Each of the four pins that feed a getter cartridge is gripped by one of these when the cartridge is lowered into place. The pin is 1.6 mm in diameter, may stand up to 1 mm off line, and ends 5.5 mm above this part's lower face. An M2 screw, tightened to 0.1 N m, clamps it from the side at 3 mm height. The part sits in a 6.3 mm hole in a ceramic disc 6 mm high. On two of them a nickel strip of 1.4 × 1 mm comes down from above, ending 7 mm over the lower face, and is welded in; it carries 7.5 A. On the other two a 0.4 mm sensor wire is welded flat to the top over 2 mm. Vacuum, 450 °C bake, 800 a year.

Pin, strip and sensor wire all lie on or beside one axis, so a turned sleeve serves both uses. I make it of nickel, which welds to the nickel strip and to the sensor wires.

A 1.8 mm bore runs right through. From below it takes the pin, and from above the strip, whose diagonal is 1.72 mm. With a length of 10 mm, 1.5 mm stays free between them. The mouth opens at 90° to 3.8 mm and catches a pin 1.1 mm off line.

At 6 mm outside, the wall is 2.1 mm. That gives the cross-tapped M2 hole about five turns. At 0.1 N m the screw presses with 0.1 / (0.2 × 0.002) = 250 N, or about 38 MPa of shear over half the thread's cylinder. The same wall leaves a flat top 2.1 mm wide, enough for the sensor wire's weld.

CAD program (build123d, mm):

```python
"""Contact. A pin enters the funnel below and is held by a screw; the lead or sensor wire is welded on above."""

from build123d import *

ROD_M = 2
PLUG_H = 6
CONTACT_D = 6
CONTACT_L = 10
CONTACT_BORE = 1.8
CONTACT_MOUTH = 3.8
UP = (Align.CENTER, Align.CENTER, Align.MIN)

with BuildPart() as contact:
    Cylinder(CONTACT_D / 2, CONTACT_L, align=UP)
    with Locations(Rot(180, 0, 0)):
        CounterSinkHole(CONTACT_BORE / 2, CONTACT_MOUTH / 2, counter_sink_angle=90)
    with Locations(Location((0, 0, PLUG_H / 2), (0, 90, 0))):
        Cylinder(ROD_M / 2, CONTACT_D, align=UP, mode=Mode.SUBTRACT)

result = contact.part
```
